We need 100,000 of these a year, two for each servo. Each one supports the upper end of a fixed gear pin in an aluminium cover, and also limits how far the gear on that pin can rise.

The cover has a blind hole, 4.00 mm across and 2.0 mm deep from its ceiling. The pin is hardened steel, 2.005 mm in diameter, and its end reaches 1.9 mm above the ceiling. Both pins enter together as the cover is lowered by hand, so they must slide in. The gear's end face turns at up to 1,050 rpm, 0.25 mm below the ceiling, and should have 0.05 mm of end float. The pin pushes sideways with up to 200 N at stall. Everything is greased.

The bush holds a still pin but rubs on a turning gear, so it wants a bearing metal that also stands edge pressure. Phosphor bronze turned from bar does both. 200 N over roughly 2 × 1.6 mm of pin is about 63 MPa.

The outside is 4.02 mm, a 0.02 mm press in the hole. The length is 2.2 mm, so the bush stands 0.2 mm below the ceiling and leaves the gear its 0.05 mm of float.

The bore is reamed to 2.02 mm. Pressing closes it by about 0.008 mm, which still leaves 0.007 mm for the pin to slide.

A 0.3 mm lead-in at the bore's mouth finds both pins when the cover goes on. The pressed end has a 0.3 mm chamfer to start it in the hole. The thrust face has only a 0.1 mm edge break, which keeps it wide.

CAD program (CadQuery, mm):

```python
"""Cover bush, drawn upside down: origin in the middle of the pressed end, thrust face up. In the cover the thrust face looks down."""

import cadquery as cq

LEAD_IN, EDGE_BREAK = 0.3, 0.1
PRESS = 0.02
SLIDING_BORE = 2.02
BUSH_D = 4
COVER_BUSH_L = 2.2

length = COVER_BUSH_L
bore = SLIDING_BORE

result = (
    cq.Workplane("XY")
    .circle((BUSH_D + PRESS) / 2)
    .extrude(length)
    .faces("<Z")
    .chamfer(LEAD_IN)
    .faces(">Z")
    .chamfer(EDGE_BREAK)
    .faces(">Z")
    .workplane()
    .hole(bore)
    # The chamfer at the bore's mouth
    .faces(">Z")
    .edges("%CIRCLE")
    .edges(cq.selectors.RadiusNthSelector(0))
    .chamfer(LEAD_IN)
)
```
